This part hangs a prosthetic shank on its near knee bearing and carries two encoder rings. Datum: knee axis and the leg's mid-plane; x rearward, y up, z outward.

- Bearing 63.5 x 76.2 x 6.35, at z 35.5 to 41.85, held by its outer ring.
- Encoder rings, 5.5 wide: 84 bore from z 28.75, 70 bore from z 46.75.
- The shank frame's face lies at z 22, x -26 to 26. Ahead of x -5 a hollow of 19 mm radius round x -24, y -81 cuts into it, up to y -62. It is solid down to -72 from there to x 21, and to -68 at its rear edge.
- Up to z 26, stay outside 52.5 mm radius below the knee; the housing turns there.
- One read head sweeps above the knee, outside 45.5 mm radius, up to z 37. Another sits behind it, outside 38.5 mm, from z 44. A 63 mm flange turns at z 44 to 50. It carries an arm that begins at z 50, with a groove for the outer ring, 63 to 78 mm across and up to z 52.75.
- A 6 mm plug is tied to the rear edge.

The end stops put 82 N m into the joint with the frame. Play there spoils both readings. Two a year.

Bearing and encoder rings must share one axis, so this is one piece of 7075-T6, with the bearing seat, a ring seat and the outline milled in one set-up.

The disc has a radius of 44.5 mm, 1 mm inside the upper read head, and ends at z 43.5, just short of the rear one. The bearing enters from the inner side, up to a shoulder. The 84 mm ring sits round that seat; the 70 mm ring stands on a collar outside, bored to 65 mm for the turning flange.

A post outside the 52.5 mm radius reaches the frame. A low foot widens it to the front. Its lower edge slopes from y -62 at the front to -72 and overhangs the frame's hollow by up to 2 mm, but the screw and the dowel there keep at least 3.7 mm of the frame's metal beside them. Three M6 hold it, each with 16 mm under its head.

Two hardened 5 mm dowels, reamed with the frame, take out the play. They stand 26 mm apart, so the whole 82 N m would load each with a little over 3 kN; they shear at 17. The rear edge runs out to x 41, with a 3.4 mm hole for the plug's tie.

The model, in build123d:

```python
"""Near cheek."""

import math
from build123d import *

CLEAR = {2: 2.4, 3: 3.4, 4: 4.5, 5: 5.5, 6: 6.6}
COUNTERBORE = {3: 6.5, 4: 7.5, 5: 9.5, 6: 11}
LEAD_IN = 0.5
BLEND = 5
PRESS = 0.03
HARD_DOWEL_TIGHT = 4.98
SHANK_BEARING = (63.5, 76.2, 6.35)
SHANK_SEAT = SHANK_BEARING[1] - PRESS
NEAR_Z = 35.5
HOUSING_NEAR = 26
SHANK_LIP_D = 73
ARM_IN = 50
ARM_THICK = 8
ARM_TAIL_THICK = 3
ARM_OUT = ARM_IN + ARM_THICK
SPRING_SCALE, KNEE_SCALE = (70, 76, 5.5), (84, 90, 5.5)
HEAD = (16, 40, 11)
SPRING_HEAD_Z = ARM_OUT - ARM_TAIL_THICK - HEAD[2]
SPRING_SCALE_Z = SPRING_HEAD_Z + (HEAD[2] - SPRING_SCALE[2]) / 2  # each scale runs on the centre line of its head
KNEE_SCALE_Z = HOUSING_NEAR + (HEAD[2] - KNEE_SCALE[2]) / 2
CHEEK_R = 44.5
CHEEK_THICK = 8
SPRING_STEP_BORE = 65
SPRING_STEP_D = 73
CHEEK_IN, CHEEK_OUT = KNEE_SCALE_Z + KNEE_SCALE[2], NEAR_Z + CHEEK_THICK
CLEAR_R, CHEEK_LOW = 52.5, -72  # the post to the frame stays outside CLEAR_R
CHEEK_LUG = [(-14, -30), (-1, CHEEK_LOW), (18, CHEEK_LOW), (30, -58), (41, -17)]
NEAR_SCREWS, NEAR_DOWELS = [(-18, -56), (6, -65), (18, -56)], [(-8.5, -60.5), (17, -66)]
CHEEK_GRIP = 16
CHEEK_FOOT_LOW = -62
FRAME_HALF = 22
NECK_HALF = 26
RED_TIE_AT = 37
RED_TIE_IN = 3.5


def polar(radius, angle):
    return radius * math.cos(math.radians(angle)), radius * math.sin(math.radians(angle))


def circle_of(radius, count, start=0):
    return [polar(radius, start + 360 * k / count) for k in range(count)]


FLIP = Rot(180, 0, 0)
FACING = {"+x": Rot(0, 90, 0), "-x": Rot(0, -90, 0), "+y": Rot(-90, 0, 0), "-y": Rot(90, 0, 0), "+z": Rot(0, 0, 0), "-z": FLIP}


def outline(points):
    """A polygon; a third number rounds that corner."""
    corners = [Vector(p[0], p[1]) for p in points]
    turning = sum(a.cross(b).Z for a, b in zip(corners, corners[1:] + corners[:1]))
    face = Face(Wire.make_polygon(corners if turning > 0 else corners[::-1]))
    for corner, point in zip(corners, points):
        if len(point) > 2 and point[2]:
            face = face.fillet_2d(point[2], [face.vertices().sort_by_distance(corner)[0]])
    return face


def section(points):
    """The half section of a turned piece, from (diameter, z) pairs; a third number chamfers that corner."""
    return Face(Wire.make_polygon([(r, 0, z) for r, z in chamfered(points)]))


def chamfered(points):
    flat, out = [Vector(p[0] / 2, p[1]) for p in points], []
    for k, (point, corner) in enumerate(zip(points, flat)):
        ends = [flat[k - 1], flat[(k + 1) % len(flat)]]
        out += [corner + (end - corner).normalized() * point[2] for end in ends] if len(point) > 2 else [corner]
    return [(p.X, p.Y) for p in out]


def tube_section(bore, outside, low, high, edge=0):
    extra = (edge,) if edge else ()
    return section([(bore, low, *extra), (outside, low, *extra), (outside, high, *extra), (bore, high, *extra)])


def hollow_corners(sketch):
    """The sharp inside corners of an outline."""
    face = sketch.faces()[0]
    around = lambda v: sum(face.is_inside(Vector(v) + Vector(*p)) for p in circle_of(0.05, 36, 5))
    return [v for v in face.outer_wire().vertices() if around(v) > 19]


def places(points, z, facing="+z"):
    return [Pos(x, y, z) * FACING[facing] for x, y in points]


def spot(x, y, z, facing):
    return Pos(x, y, z) * FACING[facing]


def bored(*points):
    """Takes a turned hollow out, down from each current location."""
    add(Solid.revolve(section([(0, points[0][1]), *points, (0, points[-1][1])][: len(points) + 1 + bool(points[-1][0])]), 360, Axis.Z), mode=Mode.SUBTRACT)


def hole(d, deep):
    bored((d, 0), (d, -deep))


def counterbored(d, sink, deep):
    bored((COUNTERBORE[d], 0), (COUNTERBORE[d], -sink), (CLEAR[d], -sink), (CLEAR[d], -deep))


def seat(d, deep, lead=LEAD_IN):
    bored((d + 2 * lead, 0), (d, -lead), (d, -deep))


CHEEK_EDGE = Plane((*CHEEK_LUG[4], (CHEEK_IN + CHEEK_OUT) / 2), Vector(CHEEK_LUG[3]) - Vector(CHEEK_LUG[4]), (0, 0, 1)).location

lug = [(x, y, 4 if y < -50 else 0) for x, y in CHEEK_LUG]
foot = [(1 - NECK_HALF, lug[0][1]), (1 - NECK_HALF, CHEEK_FOOT_LOW, BLEND), *lug[1:]]
with BuildPart() as cheek:
    for shape, top in ((lug, CHEEK_OUT), (foot, FRAME_HALF + CHEEK_GRIP)):
        with BuildSketch(Plane.XY.offset(CHEEK_IN)) as plan:
            Circle(CHEEK_R)
            add(outline(shape))
            fillet(hollow_corners(plan.sketch_local), 2 * BLEND)
        extrude(amount=top - CHEEK_IN)
    with BuildSketch(Plane.XY.offset(FRAME_HALF)):  # post down to the frame
        add(outline(foot))
        with Locations((0, CHEEK_LOW)):
            Rectangle(2 * (NECK_HALF - 1), -2 * CHEEK_LOW, mode=Mode.INTERSECT)
        Circle(CLEAR_R, mode=Mode.SUBTRACT)
    extrude(amount=CHEEK_IN - FRAME_HALF)
    revolve(tube_section(SHANK_LIP_D, KNEE_SCALE[0] - 0.05, KNEE_SCALE_Z, CHEEK_IN), Axis.Z)  # seats for the two scales
    revolve(tube_section(SPRING_STEP_BORE, SPRING_STEP_D, CHEEK_OUT, SPRING_SCALE_Z), Axis.Z)
    revolve(tube_section(SPRING_STEP_BORE, SPRING_SCALE[0] - 0.05, SPRING_SCALE_Z, SPRING_SCALE_Z + SPRING_SCALE[2]), Axis.Z)
    with Locations(spot(0, 0, KNEE_SCALE_Z, "-z")):
        seat(SHANK_SEAT, NEAR_Z + SHANK_BEARING[2] - KNEE_SCALE_Z)
        hole(SHANK_LIP_D, NEAR_Z + SHANK_BEARING[2] + 0.8 - KNEE_SCALE_Z)
        hole(SPRING_STEP_BORE, CHEEK_OUT - KNEE_SCALE_Z)
    with Locations(places(NEAR_SCREWS, CHEEK_OUT)):
        counterbored(6, CHEEK_OUT - FRAME_HALF - CHEEK_GRIP, CHEEK_OUT - FRAME_HALF)
    with Locations(CHEEK_EDGE * Pos(RED_TIE_AT, -RED_TIE_IN, (CHEEK_OUT - CHEEK_IN) / 2)):  # for the red plug's tie
        hole(CLEAR[3], CHEEK_OUT - CHEEK_IN)
    with Locations(places(NEAR_DOWELS, CHEEK_OUT)):  # reamed together with the frame
        hole(HARD_DOWEL_TIGHT, CHEEK_OUT - FRAME_HALF)

result = cheek.part
```
